At the end of each arm of our spraying drone, one part must hold the motor and house its speed controller. Origin: the rotor's axis at the height of the arm's axis; x points outward.

- Motor: 70 mm base at z = 9, four M4 threads on a 34 mm circle at 45 degrees to x, and four 14 mm air windows at radius 22, on the x and y axes.
- Arm: 40 mm tube ending at x = -39.5, with a 3 mm dowel hole underneath at x = -57. A separate half-clamp covers its top, with M3 screws at x = -63 and -51, y = ±26.
- Controller: 50 x 30 x 18 mm, centred at x = 3, standing on a 70 mm cover at z = -25. The cover's M3 screws sit at radius 30, at 45 degrees to x.
- Leads leave the tube through a bush that needs a 16 mm hole at z = -9.

Peak thrust is 104 N, peak torque 2.8 N m. Air must flow from motor to controller. It gets wet. 2,400 a year.

A tub under the motor and a half-round cradle for the arm would be much milling from solid. At 2,400 a year I die-cast them together in A380, then drill, ream and tap in a jig and paint.

The tub is 72 mm across and opens downward, so the core draws straight out; its wall grows from 2.4 mm at the rim to nearly 4 mm near the deck. The two small cores at the cradle's root cut into it and leave 1.7 mm at the rim, and 3 mm of wall toward the tube. 1 mm further from the arm, they would leave only 0.8 mm at the rim, too thin to cast reliably. The die parts at the cradle's top face, with 1.4 to 2 degrees of draft. The 3 mm deck ends 13 mm above the controller, which leaves room for air and motor leads. Four 13 mm holes in the deck, one under each window, pass the air, and the outer one the leads too; a fifth lies under the shaft.

The cradle has a 3 mm wall and 8 mm thick ears, tapped through for the half-clamp. Thrust puts 104 x 57 = 5.9 N m on the middle of this grip. The reamed dowel hole at x = -57 keeps the rotor upright and at its right distance. A wall stands across the tube's end, and the leads pass only through the 16 mm window. The wall alone does not seal the tube: above the cradle a slit of 1 to 1.7 mm lies between them, which the half-clamp does not cover, and rain would run through it into the arm. A lip over the tube would bar its way into the cradle, so I have the slit filled with a bead of neutral-cure silicone once the mount is clamped on. Whoever takes the mount off must cut the bead, and lay a new one afterwards.

CAD program (FreeCAD, mm):

```python
"""Motor mount."""

import math
import FreeCAD as App
import Part
from FreeCAD import Vector


def sin(degrees):
    return math.sin(math.radians(degrees))


def cos(degrees):
    return math.cos(math.radians(degrees))


def tan(degrees):
    return math.tan(math.radians(degrees))


def circle_of(radius, angles):
    return [(radius * cos(a), radius * sin(a)) for a in angles]


DIAGONALS = (-45, 45, 135, 225)
M4_CLEAR = 4.5
ARM_D = 40
DOWEL_D = 3
DOWEL_PRESS = 0.01
TUB_R, TUB_TOP, TUB_BOTTOM, TUB_WALL, DECK_T, CAST_DRAFT = 36, 9, -25, 2.5, 3, 2
CRADLE_X, TUBE_END_X, CRADLE_WALL, CRADLE_GAP = -73, -38.5, 3, 0.4
EAR_Y = 30
EAR_H = 8
MOUNT_THREAD, GATE_PAD, MOUNT_DOWEL_X = 8, (8, 2.6), -57
CAP_XS = (-63, -51)
CAP_SCREWS = [(x, y) for x in CAP_XS for y in (-26, 26)]
COVER_SCREW_R = 30
COVER_SCREWS = circle_of(COVER_SCREW_R, DIAGONALS)
WINDOW_D, WINDOW_Z, PHASE_HOLE, PHASE_X = 16, -9, 13, 22
DECK_HOLES = [(0, 0), *circle_of(PHASE_X, (0, 90, 180, 270))]  # under the shaft, and under each of the motor's air windows
MOTOR_SCREWS = circle_of(17, DIAGONALS)
ORIGIN = Vector(0, 0, 0)
ALONG_X = Vector(1, 0, 0)
ALONG_Z = Vector(0, 0, 1)


def turned(points, seam):
    """A solid of revolution from its half section: (radius, height) about Z, with its seam at an angle."""
    corners = [Vector(r, 0, z) for r, z in points]
    face = Part.Face(Part.makePolygon(corners + corners[:1]))
    return face.revolve(ORIGIN, ALONG_Z, 360).rotated(ORIGIN, ALONG_Z, seam)


def across(points, width):
    """A prism along Y, centred, from its (x, z) section."""
    corners = [Vector(x, -width / 2, z) for x, z in points]
    return Part.Face(Part.makePolygon(corners + corners[:1])).extrude(Vector(0, width, 0))


def slot(radius, z):
    """The outline of a cover boss, on the X axis."""
    a, b = COVER_SCREW_R, COVER_SCREW_R + 6
    return Part.Wire([
        Part.LineSegment(Vector(a, -radius, z), Vector(b, -radius, z)).toShape(),
        Part.Arc(Vector(b, -radius, z), Vector(b + radius, 0, z), Vector(b, radius, z)).toShape(),
        Part.LineSegment(Vector(b, radius, z), Vector(a, radius, z)).toShape(),
        Part.Arc(Vector(a, radius, z), Vector(a - radius, 0, z), Vector(a, -radius, z)).toShape(),
    ])


def rounded_rectangle(x, length, width, radius, z):
    """A rectangle with round corners, centred on (x, 0)."""
    dx, dy = length / 2 - radius, width / 2 - radius
    corners = [(x + dx, dy, 0), (x - dx, dy, 90), (x - dx, -dy, 180), (x + dx, -dy, 270)]
    arcs = [[Vector(cx + radius * cos(start + a), cy + radius * sin(start + a), z) for a in (0, 45, 90)]
            for cx, cy, start in corners]
    edges = []
    for i, arc in enumerate(arcs):
        edges.append(Part.Arc(*arc).toShape())
        edges.append(Part.LineSegment(arc[2], arcs[(i + 1) % 4][0]).toShape())
    return Part.Wire(edges)


def mount_casting():
    """The motor mount as it leaves the die, which parts at the cradle's top face."""
    part, lean, outside = -CRADLE_GAP, tan(CAST_DRAFT), ARM_D / 2 + CRADLE_WALL
    inside, deep = TUB_R - TUB_WALL - 0.5, TUB_TOP - DECK_T - TUB_BOTTOM
    room_top = TUB_BOTTOM + deep
    room = turned([(0, TUB_BOTTOM), (inside, TUB_BOTTOM), (inside - deep * lean, room_top), (0, room_top)], 45)
    boss = Part.makeLoft([slot(3.2 + deep * lean, room_top), slot(3.2, TUB_BOTTOM)], True, True)
    room = room.cut([boss.rotated(ORIGIN, ALONG_Z, a) for a in DIAGONALS])  # bosses for the cover

    high = outside + 1
    cradle = across([(CRADLE_X, part), (-TUB_R / 2, part),
                     (-TUB_R / 2 - high * lean, part - high), (CRADLE_X + high * lean, part - high)], 2 * outside + 4)
    cradle = cradle.common(Part.makeCylinder(outside, -CRADLE_X, Vector(CRADLE_X, 0, 0), ALONG_X))
    ear_x, inset = (CAP_SCREWS[0][0] + CAP_SCREWS[-1][0]) / 2, EAR_H * lean
    ears = Part.makeLoft([
        rounded_rectangle(ear_x, 22, 2 * EAR_Y + 1, 4, part),
        rounded_rectangle(ear_x, 22 - 2 * inset, 2 * EAR_Y + 1 - 2 * inset, 4 - inset, part - EAR_H),
    ], True, True)
    cradle = cradle.fuse(ears).removeSplitter()

    # it stands across the tube's end; silicone fills the slit between them
    wall = across([(TUBE_END_X, part), (TUBE_END_X + 3.2, part),
                   (TUBE_END_X + 3.2 - high * lean, part + high), (TUBE_END_X + high * lean, part + high)], 2 * outside + 4)
    wall = wall.common(Part.makeCylinder(outside, -CRADLE_X, ORIGIN, -ALONG_X))

    core_x, core_y = TUBE_END_X + 4.8, 16
    tub = turned([(0, TUB_BOTTOM), (TUB_R - 0.6, TUB_BOTTOM), (TUB_R, part), (0, part)],
                 math.degrees(math.atan2(core_y, core_x)))
    rim = turned([(0, part), (TUB_R, part), (TUB_R - 0.3, TUB_TOP - 1), (TUB_R - 1.3, TUB_TOP), (0, TUB_TOP)], 180)
    # the gate is trimmed on this pad
    pad = Part.makeBox(2, GATE_PAD[0], GATE_PAD[1], Vector(TUB_R + 0.2 - 2, -GATE_PAD[0] / 2, part))
    # a neck from that wall to the tub, over the leads' window
    neck_x, neck_y, neck_h = TUBE_END_X + 1, (WINDOW_D + 14) / 2, TUB_TOP - 3
    neck_top = neck_y - neck_h * lean
    neck = Part.Face(Part.makePolygon([
        Vector(neck_x, -neck_y, part), Vector(neck_x, neck_y, part),
        Vector(neck_x, neck_top, part + neck_h), Vector(neck_x, -neck_top, part + neck_h),
        Vector(neck_x, -neck_y, part),
    ])).extrude(Vector(10, 0, 0))

    mount = tub.multiFuse([rim, cradle, wall, pad, neck]).removeSplitter()
    mount = mount.cut(room).cut(cradle_seat())
    # these core out the cradle's root, and leave 1.7 of the tub's rim
    cores = [Part.makeCone(2.6, 1.9, part - CRADLE_WALL - TUB_BOTTOM, Vector(core_x, side * core_y, TUB_BOTTOM))
             for side in (-1, 1)]
    return mount.cut(cores).removeSplitter()


def cradle_seat():
    seat = Part.makeCylinder(ARM_D / 2, 70 - CRADLE_X + TUBE_END_X, Vector(CRADLE_X - 60, 0, 0), ALONG_X)
    lean = tan(CAST_DRAFT)
    keep = across([(CRADLE_X - 70, -ARM_D), (TUBE_END_X + (CRADLE_GAP - ARM_D) * lean, -ARM_D),
                   (TUBE_END_X + (CRADLE_GAP + ARM_D) * lean, ARM_D), (CRADLE_X - 70, ARM_D)], 2 * ARM_D)
    return seat.common(keep)


holes = [Part.makeCylinder(M4_CLEAR / 2, DECK_T, Vector(x, y, TUB_TOP - DECK_T)) for x, y in MOTOR_SCREWS]
holes += [Part.makeCylinder(PHASE_HOLE / 2, DECK_T, Vector(x, y, TUB_TOP - DECK_T)) for x, y in DECK_HOLES]
holes += [Part.makeCylinder(1.5, MOUNT_THREAD, Vector(x, y, TUB_BOTTOM)) for x, y in COVER_SCREWS]  # M3
holes += [Part.makeCylinder(1.5, 3 * EAR_H, Vector(x, y, -1.5 * EAR_H)) for x, y in CAP_SCREWS]  # M3
holes.append(Part.makeCylinder(WINDOW_D / 2, 16, Vector(-TUB_R - 8, 0, WINDOW_Z), ALONG_X))
holes.append(Part.makeCylinder((DOWEL_D - DOWEL_PRESS) / 2, ARM_D, Vector(MOUNT_DOWEL_X, 0, -ARM_D)))

mount = mount_casting()
for hole in holes:
    mount = mount.cut(hole)

result = mount.removeSplitter()
Part.show(result)
```
